One gear of a servo's train turns on a fixed pin, and this is that pin. It stands in a blind seat of glass-filled nylon, 3.1 mm across and 4.1 mm deep. From the seat's floor, the gear's 3.0 mm steel bore runs from 4.3 to 9.9 mm, and a brass bush of 3.0 mm bore holds the far end from 10.0 to 12.5 mm; the hole behind the bush ends at 12.9 mm. At stall the gear's teeth push sideways with about 150 N at 8.6 mm and 45 N near the seat's floor, and at full speed it turns at about 780 rpm, greased. Side play adds to the servo's backlash, so it must be small. We use 10,000 a year.

A steel bore runs on this pin under load, so the surface has to be hard and true: bearing steel 100Cr6, headed, hardened and ground.

The running length is 2.99 mm across, which leaves 0.01 mm in the gear and in the bush. The foot is thicker, 3.13 mm, and knurled to bite into the 3.1 mm nylon seat. It is 3.8 mm long in a seat 4.1 mm deep, so the step ends 0.3 mm below the mouth and can't touch the gear.

At 12.6 mm overall the pin reaches right through the bush and stops 0.3 mm short of the hole's end, so the cover never presses on it. Chamfers of 0.3 mm at both ends lead it into seat and bush.

CAD program (CadQuery, mm):

```python
"""Gear pin."""

import cadquery as cq

LEAD_IN = 0.3
SHAFT_D = 2.99
GEAR_PIN_L = 12.6
PIN_FOOT_D = 3.13
PIN_FOOT_L = 3.8

result = (
    cq.Workplane("XY")
    .circle(PIN_FOOT_D / 2)
    .extrude(PIN_FOOT_L)
    .faces(">Z")
    .workplane()
    .circle(SHAFT_D / 2)
    .extrude(GEAR_PIN_L - PIN_FOOT_L)
    .faces("<Z or >Z")
    .edges()
    .chamfer(LEAD_IN)
)
```
